- Connects a vacuum nozzle to the hollow shaft that lifts and turns it. The datum is the nozzle's flange face, with height upward.
- Nozzle: shank of 3.98 mm diameter, 7.5 mm long, with a dimple at 4 mm. It is changed by hand, and must neither drop nor turn.
- A 2 mm ball, its centre 2.7 mm off the axis, sits in the dimple. An O-ring of 7 mm bore and 1.5 mm section presses it inward.
- Shaft: 4.011 mm spigot from 8 to 16 mm, then a 5 mm shoulder.
- At assembly the holder passes through a 12 mm bearing bore.
- Vacuum of 85 kPa; 2 N of placing force.
- It moves with every part, so it should be light.
- 1,200 a year.

Nozzle and shaft must share one axis, so I give them one bore: 4 mm, reamed right through. The shaft's spigot is pressed in from above with 0.011 mm of interference, and the shank slides in from below with 0.02 mm of play.

The outside is 9 mm, which passes the bearing with room to spare. The length is 16 mm, from the nozzle's flange to the shaft's shoulder. That makes about 6 g.

The O-ring lies in a groove 2.4 mm wide and 7 mm in diameter, centred at 4 mm height. There a 2.1 mm hole is drilled from the side, and its depth matters. The drill's point just breaks into the bore and leaves an opening of about 1.8 mm. The ball reaches 0.3 mm into the dimple but cannot fall through when the nozzle is out.

Stainless 303 turns well and needs no plating, which would upset the bore. Turning, grooving and reaming share one chucking.

The part in FreeCAD (millimetres):

```python
"""Nozzle holder. One reamed bore centres the shaft's spigot and the nozzle's shank; an O-ring presses a ball into the shank's dimple."""

import FreeCAD as App
import Part
from FreeCAD import Vector

X = Vector(1, 0, 0)
HOLDER_Z = (912, 928)
HOLDER_D, SPIGOT_D, DETENT_Z, DETENT_BALL, O_RING, O_RING_GROOVE = 9, 4, 916, 2, (7, 1.5), 2.4


def about(middle, size):
    return middle - size / 2, middle + size / 2


def pin_hole(d, depth, mouth, way):
    """A blind hole that ends in the drill's point; way points out of its mouth."""
    shank = Part.makeCylinder(d / 2, depth, mouth, -way)
    point = Part.makeCone(d / 2, 0, 0.3 * d, mouth - way * depth, -way)
    return shank.fuse(point)


length, detent, r = HOLDER_Z[1] - HOLDER_Z[0], DETENT_Z - HOLDER_Z[0], HOLDER_D / 2
low, high = about(detent, O_RING_GROOVE)

body = Part.makeCylinder(r, length)
top_edge = [e for e in body.Edges if abs(e.CenterOfMass.z - length) < 0.001]
body = body.makeChamfer(0.8, top_edge)

groove = Part.makeCylinder(r + 1, high - low, Vector(0, 0, low))
groove = groove.cut(Part.makeCylinder(O_RING[0] / 2, length))
body = body.cut(groove)
body = body.cut(Part.makeCylinder(SPIGOT_D / 2, length + 2, Vector(0, 0, -1)))
body = body.cut(pin_hole(DETENT_BALL + 0.1, 2.4, Vector(r, 0, detent), X))  # the drill's point leaves a lip that keeps the ball

result = body.removeSplitter()
Part.show(result)
```
